Design the hub of an idle front wheel for a classroom robot. All sizes are from the wheel's centre.

A foam tyre, 18 mm wide with a free bore of 54.8 mm, is stretched over it and needs a seat 56 mm across. Two plastic bushes press in, one from each side. Their shanks are 6.08 mm across and 6 mm long, and their 8 mm flanges must seat 9 mm from the mid-plane. A 3 mm pin runs through both.

The wheel carries 1.5 N in use and 26 N when a pupil leans on the robot. It also knocks against walls. Make it light. The yearly need is 100.

I print this in ABS, flat on one face, so rim, spokes and boss all rise straight from the bed. At 100 a year there is no case for a mould.

The rim is 56 mm across, 18 mm wide and 1.6 mm thick. Six spokes run the full width, so the load is spread along the whole boss. That width costs some weight, so they are only 1.2 mm thick. Their roots have 1.6 mm fillets.

The boss is 11 mm across, which leaves 2.5 mm of wall round the bushes. Its 6 mm bore gives 0.08 mm of interference and is finished with a tool after printing, as a printed hole is not true enough for a press fit. Lead-ins of 0.3 mm help the bushes in and the tyre on.

The model, in build123d:

```python
"""Front hub. Rim, spokes and boss inside the foam tyre"""

from build123d import *

FRONT_W = 18
LEAD_IN = 0.3  # at both ends of the bore and both outer edges of the rim
BUSH_SEAT = 6
FRONT_RIM_D, FRONT_BOSS_D, FRONT_SPOKES = 56, 11, 6
WALL = 1.6
SPOKE_T = 1.2
REARWARD = (Align.CENTER, Align.MIN)


def rims(part, d):
    """The round edges of diameter d."""
    return part.edges().filter_by(GeomType.CIRCLE).filter_by(lambda e: abs(2 * e.radius - d) < 1e-4)


with BuildPart() as hub:
    with BuildSketch() as plan:
        Circle(FRONT_RIM_D / 2)
        Circle(FRONT_RIM_D / 2 - WALL, mode=Mode.SUBTRACT)
        Circle(FRONT_BOSS_D / 2)
        with PolarLocations(0, FRONT_SPOKES):
            Rectangle(SPOKE_T, (FRONT_RIM_D - WALL) / 2, align=REARWARD)
        fillet(plan.edges().filter_by(GeomType.LINE).vertices(), WALL)
    extrude(amount=FRONT_W / 2, both=True)
    Hole(BUSH_SEAT / 2)
    chamfer(rims(hub, BUSH_SEAT) + rims(hub, FRONT_RIM_D), LEAD_IN)

result = hub.part
```
